- 200 a year, for the hand-operated lock of a drone's folding arm.
- Datum: the middle of the arm's tongue, z up. The tongue is 15.9 mm thick with a 6.5 mm hole, in which the part stays when the arm folds.
- The tongue lies between two ears whose outer faces are at z ±15. Each has a 90° cone seat, 12.5 mm across at the face, and a slot 7 mm wide.
- Above, an M6 lever nut with a cone bonded to it clamps the joint. The nut is 12 mm high and stands at z 16. It needs four turns of slack and must not come off.
- Below, this part seats in the lower cone. Slackened, it must drop clear of the seat, and no further than needed.
- A 3 mm pin in the tongue, at z 0, ends 1.5 mm from the axis. The part must not turn with the lever.
- Loads: 50 N by hand on a 45 mm lever; about 530 N sideways at the lower ear.
- Rain and dirt.

The lever's 2.25 N m on an M6 thread gives a clamping force of about 1.9 kN (2.25 / (0.2 x 0.006)). The side pull on a 45° flank can add some 0.5 kN. Over the thread's 20 mm² that is about 120 MPa. The shank carries more: the side pull acts on the cone about 6.2 mm below the tongue, and bends the shank with 3.3 N m. On a 6.47 mm round that is some 120 MPa, and with 75 MPa of tension about 200 MPa. Annealed 303 stainless can yield at about that, so the bar must be cold-drawn 303 with a yield strength of at least 350 MPa. It needs no coating that the lever would wear off. The part is turned from bar.

The cone head is 12.5 mm across and 1.8 mm deep, with a 2 mm rim. A plain 6.47 mm shank slides in the tongue, so no thread rubs in the hole. The M6 thread starts inside the upper ear.

A milled keyway takes the pin. It stops the stud turning with the lever and ends the drop at 2 mm, 0.2 mm more than the cone's depth.

Beyond the thread, a groove of 3.2 mm diameter at z 32 holds a clip. It leaves the nut exactly 4 mm, or four turns.

CAD program (CadQuery, mm):

```python
"""Lock stud. Its plain shank slides in the tongue, keyed by a pin; its cone head seats in the lower ear, and drops clear when the lever is slackened."""

import cadquery as cq

FOLD_HALF = 15
LOCK_D = 6.5
CONE_D, CONE_DEPTH, CONE_FLOOR, LEVER_HUB, LOCK_TURNS, STUD_DROP, KEYWAY_W, KEYWAY_FLOOR = 12.5, 1.8, 1, 12, 4, 2, 3.175, 1.4


def turned(profile):
    """A profile of (diameter, z) points, revolved about z."""
    return cq.Workplane("XZ").polyline([(d / 2, z) for d, z in profile]).close().revolve(360, (0, 0, 0), (0, 1, 0))


STUD_GROOVE = (3.2, FOLD_HALF + CONE_FLOOR + LEVER_HUB + LOCK_TURNS, 0.7)  # for an E-clip DIN 6799 3.2, which keeps the lever on
STUD_THREAD = (STUD_GROOVE[1] - 0.5, FOLD_HALF - 0.5)
STUD_TIP = [(3.4, STUD_GROOVE[1] + 2.2), (4, STUD_GROOVE[1] + 1.9), (4, STUD_THREAD[0]), (5, STUD_THREAD[0]), (6, STUD_THREAD[0] - 0.5), (6, STUD_THREAD[1] - 2)]
STUD_SHANK = [(LOCK_D - 0.03, STUD_THREAD[1] - 2.5), (LOCK_D - 0.03, CONE_DEPTH - FOLD_HALF), (CONE_D - 2 * CONE_DEPTH, CONE_DEPTH - FOLD_HALF),
              (CONE_D, -FOLD_HALF), (CONE_D, -FOLD_HALF - 2)]
KEYWAY = (-0.3, STUD_DROP - (KEYWAY_W - 3) / 2)

d, z, width = STUD_GROOVE
stud = turned([(0, STUD_TIP[0][1]), *STUD_TIP, *STUD_SHANK, (0, STUD_SHANK[-1][1])])
groove = turned([(d, z), (9, z), (9, z + width), (d, z + width)])
keyway = (
    cq.Workplane("YZ")
    .workplane(offset=KEYWAY_FLOOR)
    .center(0, sum(KEYWAY) / 2)
    .slot2D(KEYWAY[1] - KEYWAY[0] + KEYWAY_W, KEYWAY_W, 90)
    .extrude(LOCK_D)
)

result = stud.cut(groove).cut(keyway)
```
